- Sets and holds the end play of the worm shaft in a CNC rotary indexer. One per unit, 400 a year.
- Datum: the back face of the outer worm bearing's cup, 40 mm across. Distances run outward along the worm's axis.
- Surrounding tube: M42 × 1.5 internal thread from −1 mm to the tube's mouth at 14.75 mm.
- Bearing: push only on the cup, outside 34 mm diameter. Inside that, the cage needs 2 mm free, and the 17 mm shaft's end stands at 1 mm.
- A fixed cover closes the space at 21.25 mm.
- Load: the worm's thrust, 206 N m on the wheel / 0.060 m = 3.4 kN, with cutting vibration.
- The play is reset from the tube's mouth with the worm in place, then must stay as set.
- It works in gear oil.

End play has to be set finely and then stay put under 3.4 kN and vibration, in less than 15 mm of length. A slit nut does both in one piece. It is turned and threaded from C45 bar, drilled, slit and blackened.

- **Setting:** with a 1.5 mm pitch, 2.4° of turn moves the cup 0.01 mm. Two 4 mm holes, 30 mm apart, take a pin spanner from the open end.
- **Locking:** a 1 mm slit leaves a 3.5 mm leaf on the outer side. An M4 screw, 12.5 mm off the axis, pulls the leaf toward the body and jams both in the tube's thread. Its 4 mm head still clears the cover by 3.25 mm.
- **Thrust ring:** 39 mm outside, so it passes the thread's core, and 34 mm inside. Its stress is 3,400 N / 287 mm² = 12 MPa.
- **Relief:** the ring stands 2 mm proud, which frees the cage and leaves 1 mm to the shaft's end.

A 12 mm bore runs through the middle.

The part in CadQuery (millimetres):

```python
"""Worm nut. Its outer face is at z = 0 and z runs inward along the worm's axis, so the cup's back face, the datum, is at z = 14."""

from math import radians, tan

import cadquery as cq

CLEAR = {3: 3.4, 4: 4.5, 5: 5.5, 6: 6.6, 8: 9}

WORM_BEARING = (17, 40, 13.25)
ABUTMENT_R, CAGE_ROOM = 17, 2  # DIN 5418: the shoulder behind each cup, and the room inside it for the cage
CUP_R = WORM_BEARING[1] / 2
NUT_THREAD = (42, 1.5)
NUT_L = 14
NUT_BORE = 12
NUT_LEAF, NUT_SLIT, NUT_HINGE = 3.5, 1, -5  # a screw from the cover's side pinches the slit, and so locks the thread
NUT_PINS = [(0, 15), (0, -15)]
PIN_D, PIN_DEPTH = 4, 8
LOCK_HOLE = (12.5, 0)
LOCK_TAP = 4  # drawn at the major diameter

# The threaded disc, with its edges broken
body = (
    cq.Workplane("XY")
    .circle(NUT_THREAD[0] / 2)
    .circle(NUT_BORE / 2)
    .extrude(NUT_L - CAGE_ROOM)
)
body = body.edges("%CIRCLE").edges(cq.selectors.RadiusNthSelector(-1)).chamfer(1)
body = body.faces("<Z").edges("%CIRCLE").edges(cq.selectors.RadiusNthSelector(0)).chamfer(0.5)

# The shoulder behind the cup
shoulder = (
    cq.Workplane("XY", origin=(0, 0, NUT_L - CAGE_ROOM))
    .circle(CUP_R - 0.5)
    .circle(ABUTMENT_R)
    .extrude(CAGE_ROOM)
)
body = body.union(shoulder)

# The slit
slit = (
    cq.Workplane("XY")
    .box(NUT_THREAD[0] - NUT_HINGE, 2 * NUT_THREAD[0], NUT_SLIT, centered=(False, True, False))
    .translate((NUT_HINGE, 0, NUT_LEAF))
)
body = body.cut(slit)

# Blind holes for the pin spanner
pin_hole = (
    cq.Workplane("XZ")
    .polyline([
        (0, 0),
        (PIN_D / 2, 0),
        (PIN_D / 2, PIN_DEPTH),
        (0, PIN_DEPTH + PIN_D / 2 * tan(radians(20))),
    ])
    .close()
    .revolve(360, (0, 0, 0), (0, 1, 0))
)
for x, y in NUT_PINS:
    body = body.cut(pin_hole.translate((x, y, 0)))

# The locking screw: clearance in the leaf, thread behind the slit
lock = cq.Workplane("XY").center(*LOCK_HOLE)
body = body.cut(lock.circle(CLEAR[LOCK_TAP] / 2).extrude(NUT_LEAF))
body = body.cut(lock.circle(LOCK_TAP / 2).extrude(NUT_L - CAGE_ROOM))

result = body
```
